Design the driven pulley of a spinning sugar head: 3,000 rpm, 0.3 N m running and 0.5 N m peak, 1:1 from a motor shaft 171 mm away by an endless 5 mm round belt, 500 mm long when slack, that wants 5 to 8% stretch. It sits on a vertical 17.01 mm shaft. Measured down from the underside of the lower bearing, whose inner ring is 22.8 mm across, the bearing housing ends at 3 with a bore of 31, the belt runs at 19, and a circlip on the shaft at 24 holds the pulley up against the inner ring. The shaft has a flat 0.5 deep from 5 to 13. A guard wall stands 39 mm from the axis. We need 300 a year.

Belt stretch fixes the diameter. With a 60 mm pitch diameter at both ends, the belt's path is 2 × 171 + π × 60 = 530.5 mm, a stretch of 6.1%. The peak torque then pulls 0.5 / 0.03 = 17 N. The rim is 62 mm across, 8 mm clear of the guard.

The pulley is turned from 6061 aluminium, light and true at 3,000 rpm. A groove of 3 mm radius seats the 5 mm belt at its bottom. The bore of 17.04 slides onto the shaft.

It also acts as the bearing's spacer. A 21 mm nose rises inside the housing and touches only the inner ring, and the whole piece is 24 mm long, from ring to circlip. The 30 mm hub stops 1 mm below the housing and has about 6.5 mm of wall for an M4 set screw, which lands on the shaft's flat.

The part in CadQuery (millimetres):

```python
"""Head pulley. Its z runs up the shaft from the belt's plane; the underside of the lower bearing lies at z = 19."""

import cadquery as cq

RAIL_Z = 232
MOUNT_H = 10
HEAD_PLATE_T = 3
PLATE_Z = RAIL_Z + MOUNT_H + HEAD_PLATE_T  # underside of the lower bearing, above the floor
SHAFT_D = 17
BELT_Z = 226
BELT_CORD = 5
PULLEY_D = 60

PULLEY_SET_Z = 10
PULLEY_RIM, GROOVE_R = PULLEY_D + 2, 3

edge = 0.3
rim_r, hub_r, collar_r = PULLEY_RIM / 2, 30 / 2, 21 / 2
bore_r = (SHAFT_D + 0.04) / 2
top = PLATE_Z - BELT_Z
groove_x = (PULLEY_D - BELT_CORD) / 2 + GROOVE_R

# The turned body with its bore, outside corners and bore mouths chamfered
wheel = (
    cq.Workplane("XZ")
    .polyline([
        (bore_r + edge, -5),
        (rim_r - edge, -5),
        (rim_r, -5 + edge),
        (rim_r, 5 - edge),
        (rim_r - edge, 5),
        (hub_r, 5),
        (hub_r, 15 - edge),
        (hub_r - edge, 15),
        (collar_r, 15),
        (collar_r, top - edge),
        (collar_r - edge, top),
        (bore_r + edge, top),
        (bore_r, top - edge),
        (bore_r, -5 + edge),
    ])
    .close()
    .revolve(360, (0, 0, 0), (0, 1, 0))
)

# M4 set screw through one wall of the hub
set_screw = (
    cq.Workplane("XZ", origin=(0, 0, PULLEY_SET_Z))
    .circle(4 / 2)
    .extrude(hub_r + 0.5)
)

# Round-bottomed belt groove
groove = (
    cq.Workplane("XZ")
    .moveTo(PULLEY_D, -GROOVE_R)
    .lineTo(groove_x, -GROOVE_R)
    .threePointArc((groove_x - GROOVE_R, 0), (groove_x, GROOVE_R))
    .lineTo(PULLEY_D, GROOVE_R)
    .close()
    .revolve(360, (0, 0, 0), (0, 1, 0))
)

result = wheel.cut(set_screw).cut(groove)
```
